A soldering iron on a small air slide has to be trimmed upright after each change of tip. This part joins the slide to the clamp above it and allows that trim.

- Datum: midway between the clamp's two M3 threads, 12 apart on a level line, 8 deep.
- The slide's back lies in the same plane as the clamp's face. It has two M3 threads, 6 deep, on the centre line 15.5 and 29.5 below.
- The iron tilts about the lower one, at least 12 degrees each way, and is locked by hand key at 1.2 N m.
- Air fittings start 46 below.
- Carries 0.6 kg, 30 mm off the plane. Re-set often by hirers.
- 300 a year.

Both faces lie in one plane, so a flat plate does it: 5 mm thick, laser-cut, drilled and anodised. An M3x10 screw then has 5 mm left for the slide's 6 mm thread.

The lower screw is the pivot in a plain 3.4 mm hole. The upper one runs in an arc slot of 14 mm radius, 3.6 wide, which allows 14 degrees each way.

The slot decides the alloy. At 1.2 N m an M3 screw pulls about 2 kN, and its 5.5 mm head, whose bearing face may be only 5.07 mm across, then rests on some 3.6 mm² beside the slot, roughly 550 MPa. That would dent 6061, and the screw would settle back into the old mark at the next trim. 7075-T6 yields near 500 MPa, so as drawn it can dent too. Before it is made, the upper screw must get a plain steel M3 washer, 7 mm across and 0.5 thick. Even if that spreads the load by only its own thickness all round, some 8.4 mm² carry it, at about 240 MPa, and 4.5 mm of screw are left for the slide's thread. The alloy stays 7075, since a hirer may lose the washer. The weight itself is no issue: 6 N at 30 mm stresses the plate by about 3 MPa.

The lower edge ends 37.5 mm down, clear of the fittings.

The model, in CadQuery:

```python
"""Angle bracket. z = 0 lies 22.5 above the brief's datum; y = 0 is the plane of the clamp's face, and the plate stands toward -y."""

import math
import cadquery as cq

CLEAR = {3: 3.4, 4: 4.5, 5: 5.5, 6: 6.6}  # ISO 273, medium


def pm(half, about=0):
    return about - half, about + half


R_SHAFT_END = (10, 28)
COLLAR_D = 22
COLLAR_H = 17
BAR_Z = -(COLLAR_H + R_SHAFT_END[1]) / 2
ANGLE_T, ANGLE_PIVOT, ANGLE_ARC, ANGLE_SCREWS = 5, -52, 14, pm(6)


def around_pivot(radius, angle):
    a = math.radians(angle)
    return radius * math.cos(a), ANGLE_PIVOT + radius * math.sin(a)


half, foot = COLLAR_D / 2, ANGLE_PIVOT - 8
plate = (
    cq.Workplane("XZ")
    .polyline([(-half, -COLLAR_H), (half, -COLLAR_H), (half, foot), (-half - 8, foot)])
    .close()
    .extrude(ANGLE_T)
    .edges("|Y")
    .fillet(1.5)
)

slot_r = (CLEAR[3] + 0.2) / 2
inner, outer = pm(slot_r, ANGLE_ARC)
start, end = 76, 76 + 28
slot = (
    cq.Workplane("XZ")
    .moveTo(*around_pivot(outer, start))
    .threePointArc(around_pivot(outer, (start + end) / 2), around_pivot(outer, end))
    .tangentArcPoint(around_pivot(inner, end), relative=False)
    .threePointArc(around_pivot(inner, (start + end) / 2), around_pivot(inner, start))
    .tangentArcPoint(around_pivot(outer, start), relative=False)
    .close()
    .extrude(ANGLE_T)
)

holes = (
    cq.Workplane("XZ")
    .pushPoints([*((x, BAR_Z) for x in ANGLE_SCREWS), (0, ANGLE_PIVOT)])
    .circle(CLEAR[3] / 2)
    .extrude(ANGLE_T)
)

result = plate.cut(slot).cut(holes)
```
